The base of a six-axis robot arm stands on a fixed stand and carries the turning upper part. Heights are from the stand, positions from the turning axis.
- Stand: 250 mm square top, four M10 on a centred 160 mm square, two 6 mm dowels 65 mm in front of the axis and 91 mm to either side.
- Gear unit: body 115 mm, flange 147 mm seated at 188 mm, twelve M5 on a 132 mm circle.
- Motor: 80 mm square, hanging from 123 down to 5 mm, axis 62 mm behind; its rear cap is 46 mm across. Four M6 screws on an 83 mm radius hold it, and it slides ±1.5 mm to tighten a belt.
- Turret skirt: 216 mm across, underside at 205 mm.
- Rear connector panel: 118 × 186 mm, six M4, needing a 94 × 162 mm window.
- A 12 mm stop pin, 120 mm behind the axis, its seat at 199 mm.
- Bottom plate: 189 mm across, 3 mm thick, eight M3 on a 180 mm circle.
- An 8 mm gauge pin, 83 mm behind the axis, which sets the turret's zero.
- Inside, 76 mm from the axis: a cable bracket on two M3, 12 mm apart, and an M4 earth screw.
- Loads: 333 Nm turning, 700 Nm tipping at the stand. In a crash the stop pin bends at 8.5 kN, which is 1,020 Nm turning; its seat must outlast it.
- Indoors, dusty; 2,000 a year.

Gear, motor and wiring all sit inside, so the base is a hollow pot with a deck near its top. At 2,000 a year I cast it in A356 in a gravity die round one sand core, have it treated to T6, and mill only the seats.

The pedestal widens from about 193 to 216 mm, to meet the turret's skirt, with walls of about 11 mm up to the deck and 8 to 9 mm above it. The deck is 12 mm thick and takes the gear's M5 threads right through. Four slots in it let the motor slide. The motor goes in from below through a 172 mm opening. At full travel its cap reaches 62.2 + 23 + 1.5 = 86.7 mm, past the opening's 86 mm radius, so a small bay is cored there.

The foot is 196 mm square, with bolt seats 14 mm high. Tipping puts 700 / 0.16 = 4.4 kN on a pair of bolts. A housing 126 mm wide behind the pedestal carries the panel, on a face that leans back 8°. The stop pin stands in a boss that grows out of the deck.

The part in FreeCAD (millimetres):

```python
"""Base."""

import math
import FreeCAD as App
import Part
from FreeCAD import Vector

DRAFT = 2
STOCK = 1.5
PILOT_PLAY = 0.04
LEAD_IN = 0.5
CIRCLED_PLAY = 0.08  # a seat over 100 across, such as the gear's, is circled with an end mill and gauged
PITCH = {3: 0.5, 4: 0.7, 5: 0.8, 6: 1, 8: 1.25, 10: 1.5, 12: 1}
CLEARANCE = {3: 3.4, 4: 4.5, 5: 5.5, 6: 6.6, 8: 9}
J1_GAUGE = 8
GAUGE_DEPTH = 6
FOOT, FOOT_CORNER, FOOT_SEAT, FOOT_TOP, FOOT_BLEND = 196, 17, 14, 22, 4
FOOT_PITCH, FOOT_HOLE, FOOT_SPOT, FOOT_DOWEL = 160, 12, 75, (91, -65)  # the seats take ISO 7089 M10 washers
PEDESTAL_LOW, PEDESTAL_TOP, BASE_TOP, BASE_WALL = 96, 108, 204, 11  # radii, height, wall
BOX_HALF, BOX_TOP, BOX_BACK, BOX_LEAN, BOX_WALL = 63, 200, 116, 8, 8
DECK_LOW, DECK_TOP, WELL = 176, 188, 198  # the deck carries the J1 drive
FLOOR_OPENING = 172
FLOOR_RECESS = 190
FLOOR_DEPTH = 3.5
FLOOR_PCD = 180
PANEL_MID = 101
PANEL_WINDOW = (94, 162)
PANEL_SCREWS = [(u, v) for u in (-53, 53) for v in (-86, 0, 86)]
J1_STOP_Y = 120
J1_STOP_SEAT = 199
J1_STOP_BOSS = 26
J1_BUFFER = (20, 15)
J1_POST_R = 83
J1_POST_ANGLES = (153, 27, 120, 60)
J1_POST_SEAT = 174
J1_POST_BOSS = 13
J1_CAP_ROOM = 48  # a bay in the floor opening, into which the encoder cap slides as the belt is tightened
REDUCER_BODY, REDUCER_BOLTS = 115, (132, 12)
BELT_PITCH, BELT_TEETH, BELT_DRIVEN, BELT_DRIVER = 5, 61, 40, 32  # HTD 5M
BELT_TRAVEL = 3
PULL_DOWEL_SEAT = 11.98  # 12 N7, which grips the m6 stop pin
BRACKET_PITCH = 12


def at(x, y, z=0):
    return App.Placement(Vector(x, y, z), App.Rotation())


def up(z):
    return at(0, 0, z)


def turn(axis, angle):
    return App.Placement(Vector(0, 0, 0), App.Rotation(axis, angle))


def placed(place, shape):
    return shape.transformed(place.toMatrix())


def spots(place, points):
    return [place * at(u, v) for u, v in points]


def grid(place, across, along):
    return spots(place, [(u * across / 2, v * along / 2) for u in ((-1, 1) if across else (0,)) for v in ((-1, 1) if along else (0,))])


def polar(radius, angle):
    return radius * math.cos(math.radians(angle)), radius * math.sin(math.radians(angle))


def ring(place, bolts, start=None):
    circle, count = bolts
    return spots(place, [polar(circle / 2, (180 / count if start is None else start) + k * 360 / count) for k in range(count)])


def pitch_radius(teeth):
    return teeth * BELT_PITCH / (2 * math.pi)


def centres():
    """The distance between the pulleys at which the belt is taut."""
    free = (BELT_TEETH - (BELT_DRIVEN + BELT_DRIVER) / 2) * BELT_PITCH / 2
    return free - (pitch_radius(BELT_DRIVEN) - pitch_radius(BELT_DRIVER)) ** 2 / (2 * free)


X, Y, Z = Vector(1, 0, 0), Vector(0, 1, 0), Vector(0, 0, 1)
HERE, FLIP = up(0), turn(Y, 180)
RIGHT = turn(Vector(1, 1, 1), 120)  # x along y, y along z
REAR = turn(Vector(0, 1, 1), 180)  # x along -x, y along z
SLOPE = math.tan(math.radians(DRAFT))
FLOOR = up(FLOOR_DEPTH) * FLIP
FLOOR_SCREWS = (FLOOR_PCD, 8)
PANEL = at(0, BOX_BACK) * turn(X, -BOX_LEAN) * up(PANEL_MID) * REAR
J1_UNIT = up(DECK_TOP)
J1_POSTS = [polar(J1_POST_R, a) for a in J1_POST_ANGLES]
J1_STOP = at(0, J1_STOP_Y, J1_STOP_SEAT)
BASE_BRACKET, BASE_EARTH = [turn(Z, angle) * at(0, 76, DECK_LOW) * FLIP for angle in (-125, -165)]


def rods(places, d, low, high):
    """Cylinders along z of the places."""
    return [placed(place, Part.makeCylinder(d / 2, high - low, Vector(0, 0, low))) for place in places]


def prism(place, outline, low, high):
    """An outline extruded along z of the place."""
    return placed(place * up(low), outline.extrude(Vector(0, 0, high - low)))


def pocket(floor, outline, height):
    """All inside the outline is milled away, from the floor up."""
    return [prism(floor, outline, 0, height)]


def recess(mouth, d, depth):
    return rods([mouth], d, -depth, 0)


def seat(mouth, d, depth):
    """A bore that locates something, with a lead-in."""
    bore = Part.makeCylinder(d / 2, depth, Vector(0, 0, -depth))
    lead_in = Part.makeCone(d / 2, d / 2 + LEAD_IN, LEAD_IN, Vector(0, 0, -LEAD_IN))
    return [placed(mouth, bore.fuse(lead_in).removeSplitter())]


def drilled(mouths, d, depth):
    return rods(mouths, d, -depth, 0)


def spot_faced(floors, d, height):
    return rods(floors, d, 0, height)


def back_faced(places, d):
    """A seat on the far side of a wall, faced through the bore in it."""
    return rods(places, d, -2 * STOCK, 0)


def blind(mouths, d, depth, pilot, pilot_depth):
    """Holes whose pilot drill goes deeper than the tap or reamer."""
    pilot = math.floor(20 * pilot + 0.5) / 20
    hole = Part.makeCylinder(d / 2, depth, Vector(0, 0, -depth))
    hole = hole.fuse(Part.makeCylinder(pilot / 2, pilot_depth, Vector(0, 0, -pilot_depth))).removeSplitter()
    return [placed(mouth, hole) for mouth in mouths]


def tapped(mouths, thread, depth, through=False):
    if through:
        return drilled(mouths, thread, depth)
    return blind(mouths, thread, depth, thread - PITCH[thread], depth + 2 * PITCH[thread])


def reamed(mouths, d, depth, through=True):
    if through:
        return drilled(mouths, d, depth)
    return blind(mouths, d, depth, d - 0.2, depth + 0.6)


def rounded(points, radii, inset=0):
    """A polygon with a radius at each corner; an inset needs a radius at every corner."""
    count = len(points)
    corners = []
    for k, radius in enumerate(radii):
        corner = Vector(*points[k], 0)
        if not radius:
            corners.append([corner])
            continue
        before = (Vector(*points[k - 1], 0) - corner).normalize()
        after = (Vector(*points[(k + 1) % count], 0) - corner).normalize()
        middle = (before + after).normalize()
        half_angle = before.getAngle(after) / 2
        reach = radius / math.tan(half_angle)
        centre = corner + middle * (radius / math.sin(half_angle))
        arc = [corner + before * reach, centre - middle * radius, corner + after * reach]
        corners.append([centre + (p - centre) * (1 - inset / radius) for p in arc])
    edges = []
    for k, corner in enumerate(corners):
        if len(corner) == 3:
            edges.append(Part.Arc(*corner).toShape())
        edges.append(Part.makeLine(corner[-1], corners[(k + 1) % count][0]))
    return Part.Face(Part.Wire(edges))


def revolved(outline):
    """A solid of revolution from an outline with x as radius and y as height."""
    return placed(turn(X, 90), outline).revolve(Vector(0, 0, 0), Z, 360)


def turned(profile):
    """A solid of revolution through (diameter, height) points."""
    return revolved(rounded([(d / 2, z) for d, z in profile], [0] * len(profile)))


def oblong(width, height, radius, u=0, v=0):
    w, h = width / 2, height / 2
    return rounded([(u - w, v - h), (u + w, v - h), (u + w, v + h), (u - w, v + h)], [radius] * 4)


def disc(d):
    return Part.Face(Part.Wire(Part.makeCircle(d / 2)))


def slot(length, width, u=0, v=0):
    """A slot along y, with its length between the centres of its ends."""
    r, low, high = width / 2, v - length / 2, v + length / 2
    a, b = Vector(u + r, low, 0), Vector(u + r, high, 0)
    c, d = Vector(u - r, high, 0), Vector(u - r, low, 0)
    return Part.Face(Part.Wire([
        Part.makeLine(a, b),
        Part.Arc(b, Vector(u, high + r, 0), c).toShape(),
        Part.makeLine(c, d),
        Part.Arc(d, Vector(u, low - r, 0), a).toShape(),
    ]))


def circled(d):
    """The circled seat for a reducer of that size."""
    return d - PILOT_PLAY + CIRCLED_PLAY


def slab(points, radius, half, edge):
    """A side view drawn out to both sides, with draft from the middle and rounded edges."""
    radii = [radius] * len(points)
    middle = rounded(points, radii).OuterWire
    side = rounded(points, radii, half * SLOPE).OuterWire.translated(Vector(0, 0, half))
    body = placed(RIGHT, Part.makeLoft([middle, side], True, True))
    body = body.makeFillet(edge, [e for e in body.Edges if e.CenterOfMass.x > half - 0.01])
    return body.fuse(body.mirror(Vector(0, 0, 0), X)).removeSplitter()


def box_outline(back, low, high):
    lean = math.tan(math.radians(BOX_LEAN))
    return [(20, low), (back + lean * low, low), (back + lean * high, high), (20, high)]


def base_outer():
    half, crown = FOOT / 2, SLOPE * FOOT / 4
    foot = rounded([(-half, crown - half), (0, -half - crown), (half, crown - half), (half, half - crown), (0, half + crown), (-half, half - crown)], (FOOT_CORNER, 0, FOOT_CORNER) * 2)
    root = PEDESTAL_LOW + 0.7
    profile = [(0, -5), (136, -5), (136, FOOT_SEAT), (root, FOOT_TOP), (PEDESTAL_TOP, BASE_TOP + STOCK), (0, BASE_TOP + STOCK)]
    base = revolved(rounded(profile, (0, 0, 0, FOOT_BLEND, 0, 0)))
    around = prism(HERE, disc(300), -5, FOOT_TOP + 5).cut(prism(HERE, foot, -5, FOOT_TOP + 5))
    base = base.cut(around)
    base = base.fuse(slab(box_outline(BOX_BACK + STOCK + 2, -20, BOX_TOP + 1), 7, BOX_HALF, 3))
    base = base.cut(Part.makeBox(400, 400, 50, Vector(-200, -200, -50 - STOCK)))
    return base.removeSplitter()


def base_core():
    low, high = 2 * (PEDESTAL_LOW - BASE_WALL), 2 * (PEDESTAL_TOP - BASE_WALL) - 4
    bore, well = REDUCER_BODY - 2 * STOCK, WELL - 2 * STOCK
    core = slab(box_outline(BOX_BACK - BOX_WALL, 12, BOX_TOP - 10), 9, BOX_HALF - BOX_WALL, 5)
    core = core.cut(rods([HERE], 2 * PEDESTAL_TOP, DECK_LOW, BASE_TOP))
    core = core.fuse(turned([(0, -20), (FLOOR_OPENING, -20), (FLOOR_OPENING, 14), (low + 1, 20), (high, DECK_LOW - 3), (high - 3, DECK_LOW), (bore, DECK_LOW),
                             (bore, DECK_TOP + STOCK), (well, DECK_TOP + STOCK), (well, BASE_TOP + 20), (0, BASE_TOP + 20)]))
    core = core.fuse(prism(HERE, slot(BELT_TRAVEL, J1_CAP_ROOM, 0, centres()), -STOCK, FOOT_TOP))
    core = core.cut(prism(J1_STOP, slot(14, J1_STOP_BOSS, 0, -7), DECK_LOW - J1_STOP_SEAT, DECK_TOP - J1_STOP_SEAT))
    core = core.cut(rods([J1_STOP], J1_STOP_BOSS, DECK_TOP - J1_STOP_SEAT, 0))
    for post in J1_POSTS:
        core = core.cut(prism(HERE, slot(BELT_TRAVEL, J1_POST_BOSS, *post), J1_POST_SEAT - STOCK, DECK_LOW + 1))
    core = core.fuse(prism(PANEL, oblong(*PANEL_WINDOW, 10), -16, 30))
    return core.removeSplitter()


def base_cuts():
    under = FLIP
    return [
        pocket(under, oblong(230, 250, 11, 0, 10), 3),  # foot
        recess(under, FLOOR_RECESS, FLOOR_DEPTH),  # bottom plate recess
        tapped(ring(FLOOR, FLOOR_SCREWS), 3, 7),  # bottom plate screws
        drilled(grid(under, FOOT_PITCH, FOOT_PITCH), FOOT_HOLE, FOOT_TOP),  # foot bolts
        reamed(grid(under * at(0, FOOT_DOWEL[1]), 2 * FOOT_DOWEL[0], 0), 6, FOOT_TOP),  # foot dowels
        pocket(up(BASE_TOP), disc(240), 3),  # rim
        recess(up(BASE_TOP), WELL, BASE_TOP - DECK_TOP),  # deck
        seat(J1_UNIT, circled(REDUCER_BODY), DECK_TOP - DECK_LOW + 1),  # J1 reducer
        tapped(ring(J1_UNIT, REDUCER_BOLTS, 0), 5, DECK_TOP - DECK_LOW, True),  # J1 flange screws
        *[pocket(up(J1_POST_SEAT - 0.3), slot(BELT_TRAVEL, CLEARANCE[6], *post), DECK_TOP - J1_POST_SEAT + 0.3) for post in J1_POSTS],  # belt tension slots
        back_faced(spots(up(J1_POST_SEAT), J1_POSTS), J1_POST_BOSS + BELT_TRAVEL + 1),  # motor post seats
        spot_faced([J1_STOP], J1_BUFFER[0] + 1, 4),  # stop seat
        reamed([J1_UNIT * at(0, J1_POST_R)], J1_GAUGE, GAUGE_DEPTH, False),  # J1 gauge hole
        pocket(PANEL, oblong(150, 230, 11), 6),  # panel face
        tapped(spots(PANEL, PANEL_SCREWS), 4, 8),  # panel screws
        rods(grid(up(FOOT_SEAT) * under, FOOT, FOOT), FOOT_SPOT, -8, 0),  # bolt seats
    ]


def base_jig_holes():
    deck = DECK_TOP - DECK_LOW
    return [
        tapped(grid(BASE_BRACKET * up(-deck) * FLIP, BRACKET_PITCH, 0), 3, deck, True),  # bracket screws
        tapped([BASE_EARTH * up(-deck) * FLIP], 4, deck, True),  # earth screw
        reamed([J1_STOP], PULL_DOWEL_SEAT, J1_STOP_SEAT - DECK_LOW),  # J1 stop pin
    ]


link = base_outer().cut(base_core())
for tools in base_cuts() + base_jig_holes():
    link = link.cut(tools)

result = link.removeSplitter()
Part.show(result)
```
